Please design the friction element of a slip clutch in a toy robot's shoulder. It must grip a hardened, ground steel drum and slide at a steady 230 N mm in both directions, within about 10 % from piece to piece, for as long as someone pushes the arm. It has to hold again at once afterwards, without detents.

The drum is 9.6 mm in diameter and 5.6 mm long, with a 0.3 mm lead-in at its free end and an 11.8 mm flange at the other. A plastic wheel surrounds it with a 12.5 mm bore. On one side that wheel has a notch reaching 6.3 mm from the axis and 4.4 mm either side of the middle; the notch's ends do the driving. Silicone grease, room temperature. One per robot, 20,000 a year.

A coil wound smaller than the drum grips it by its own bending moment. If the wheel pushes on the end of a leg, it eases the coil, so the torque stays near that moment and barely depends on friction.

With 1.3 mm spring wire and a free bore of 9.1 mm, the mean radius opens from 5.2 to 5.45 mm. The moment is 206,000 x 0.140 x (1/5.2 − 1/5.45) = 255 N mm, and sliding at about 90 % of it gives 230. The wire sees 255 / 0.216 = 1,180 MPa, which good spring wire holds, and slipping doesn't raise it.

On the drum, three turns with small gaps stand 5.35 mm high, inside the drum's length. The coil unwinds by 52° as it opens, so it is wound with 3 x 5.45 / 5.2 = 3.14 turns; wound with three, its legs would miss the notch. Two straight 4.2 mm legs run off on the same side in opposite directions, so either sense of rotation meets a leg end. Since the bore sets the torque, each coil is gauged to 9.1 ±0.05 mm. That band alone moves the torque by 10 % each way, and wire 0.02 mm off its size would add 6 %. So each lot of wire is measured first, and the middle of the gauge's band is shifted by 0.015 mm for every 0.01 mm, upward for thicker wire. Friction of 0.1 to 0.2 still lets the coil slide at anything from 85 to 98 % of its moment. Together with the bore's band that gives 194 to 276 N mm, so gauging alone misses the 10 %. Each greased clutch must also be turned on a torque gauge, and gets another coil if it slides outside 207 to 253 N mm.

CAD program (CadQuery, mm):

```python
"""Strong clutch spring. For the shoulder.

Drawn as it sits on the drum, sunk 0.04 mm into it, and not as wound: the free bore is 9.1 mm. z = 0 is the face of the drum's flange.
"""

import cadquery as cq

CLUTCH_Z = (19.0, 22.9, 28.5, 29.7)
CLUTCH_D = 9.6
STRONG_COIL = (1.3, 3)
COIL_GAP = 0.05
COIL_BED = 0.04
LEG_L = 4.2
CLUTCH_H = CLUTCH_Z[2] - CLUTCH_Z[1]


def coil_path(wire, turns):
    """Leg, coil and leg. The legs run off on the +x side, away from each other."""
    r, pitch = (CLUTCH_D + wire) / 2 - COIL_BED, wire + COIL_GAP
    center = cq.Vector(0, 0, (CLUTCH_H - turns * pitch) / 2)
    coil = cq.Wire.makeHelix(pitch, turns * pitch, r, center=center).Edges()[0]
    start, end, leg = coil.startPoint(), coil.endPoint(), cq.Vector(0, LEG_L, 0)
    return cq.Edge.makeLine(start - leg, start), coil, cq.Edge.makeLine(end, end + leg)


def clutch_spring(wire, turns):
    edges = coil_path(wire, turns)
    path = cq.Wire.assembleEdges(edges)
    return (
        cq.Workplane("ZX", origin=edges[0].startPoint().toTuple())
        .circle(wire / 2)
        .sweep(path, transition="transformed")
    )


result = clutch_spring(*STRONG_COIL)
```
